A boom under the right wing of an unmanned aircraft carries two lift rotors, each pulling up with as much as 235 N, and the tail. Along its axis from below the wing's leading edge, aft positive, in mm, the rotors stand at -580 and 848, and their 40 mm clamps begin at -625; two 24 mm long saddles hold it to the wing at 70 and 254. It takes 4 mm locating pins from above at 78 and 262, and at -541 and 809 leaning 4° outboard; a 20 × 38 connector from above at 206; motor leads through bushes of 20 mm outside at -460 and 728; and the tail's 40.25 mm socket from 1270 aft, whose 4 mm cross pin comes to rest at 1398 after a 28° inboard turn. Sixty a year, outdoors.

The clamps fix the outside at 40 mm, so wall and alloy are what is left to choose. A drawn 7075-T6 tube with a 1.2 mm wall is sawn to 2,043.5 mm, milled, drilled in a jig and anodised.

The connector's window, 20.6 × 38.6 mm, is the weakest place. With both rotors at full thrust the moment there is 143 N m, and 143,000 × 21 / 16,800 = 180 MPa. The window's corners may double that, which 6061 would not stand. Their radius is 5.5 mm.

The leads pass through 24 mm holes. The pin holes are 4.1 mm and set station and lean without measuring.

At the rear end, two opposite slots let the tail's pin in through 5.5 mm mouths and turn it inboard. They stop it at 29°, one degree past its working angle, so that the slot never keeps the tail from closing.

CAD program (CadQuery, mm):

```python
"""Right boom."""

from math import asin, radians, sin
import cadquery as cq

LOOM_Y = 206
BOOM_BOLTS_Y = (70, 254)
PLUG_W = 20
PLUG_L = 38
PLUG_R = 5.5
BOOM_D, BOOM_WALL, BOOM_FROM, BOOM_TO = 40, 1.2, -625.5, 1418
FRONT_ROTOR_Y = -580
REAR_ROTOR_Y = 848
ROTOR_LEAN = 4
CLOCK_HOLE = 4.1
SADDLE_PIN_Y = 8
MOUNT_SCREWS = (24, 39)
ESC_Y = 120
WIRE_HOLE_D = 24
BAYONET_Y = 1398
BAYONET_STOP = 29
BAYONET_PIN = 4

WIRE_HOLES_Y = (FRONT_ROTOR_Y + ESC_Y, REAR_ROTOR_Y - ESC_Y)
LEANING_PINS = [(0, FRONT_ROTOR_Y + MOUNT_SCREWS[1]), (0, REAR_ROTOR_Y - MOUNT_SCREWS[1])]
SADDLE_PINS = [(0, y + SADDLE_PIN_Y) for y in BOOM_BOLTS_Y]
BAYONET_REACH = BOOM_D / 2 * sin(radians(BAYONET_STOP) + asin(BAYONET_PIN / BOOM_D))


def bayonet_slot():
    """The pin comes in along the crown and turns inboard, to a stop just past where the tail's halves meet."""
    mouth = BAYONET_PIN + 1.5
    length = BOOM_TO - BAYONET_Y + 4
    turn = (
        cq.Workplane("XY")
        .pushPoints([((BAYONET_REACH - mouth / 2) / 2, BAYONET_Y)])
        .slot2D(BAYONET_REACH + mouth / 2, BAYONET_PIN + 0.2)
        .extrude(BOOM_D)
    )
    entry = (
        cq.Workplane("XY")
        .pushPoints([(0, BAYONET_Y + length / 2)])
        .rect(mouth, length)
        .extrude(BOOM_D)
    )
    return turn.union(entry)


def boom_openings():
    """The plug's window, the holes for the controllers' wires and the upper bayonet slot."""
    window = (
        cq.Workplane("XY")
        .box(PLUG_W + 0.6, PLUG_L + 0.6, BOOM_D, centered=(True, True, False))
        .edges("|Z")
        .fillet(PLUG_R)
        .translate((0, LOOM_Y, 0))
    )
    wire_holes = (
        cq.Workplane("XY")
        .pushPoints([(0, y) for y in WIRE_HOLES_Y])
        .circle(WIRE_HOLE_D / 2)
        .extrude(BOOM_D)
    )
    return window.union(wire_holes).union(bayonet_slot())


def clock_holes(points):
    return cq.Workplane("XY").pushPoints(points).circle(CLOCK_HOLE / 2).extrude(BOOM_D)


def make_right_boom():
    return (
        cq.Workplane("XZ", origin=(0, BOOM_FROM, 0))
        .circle(BOOM_D / 2)
        .circle(BOOM_D / 2 - BOOM_WALL)
        .extrude(BOOM_FROM - BOOM_TO)
        .cut(boom_openings())
        .cut(bayonet_slot().rotate((0, 0, 0), (0, 1, 0), 180))
        .cut(clock_holes(LEANING_PINS).rotate((0, 0, 0), (0, 1, 0), -ROTOR_LEAN))
        .cut(clock_holes(SADDLE_PINS))
    )


result = make_right_boom()
```
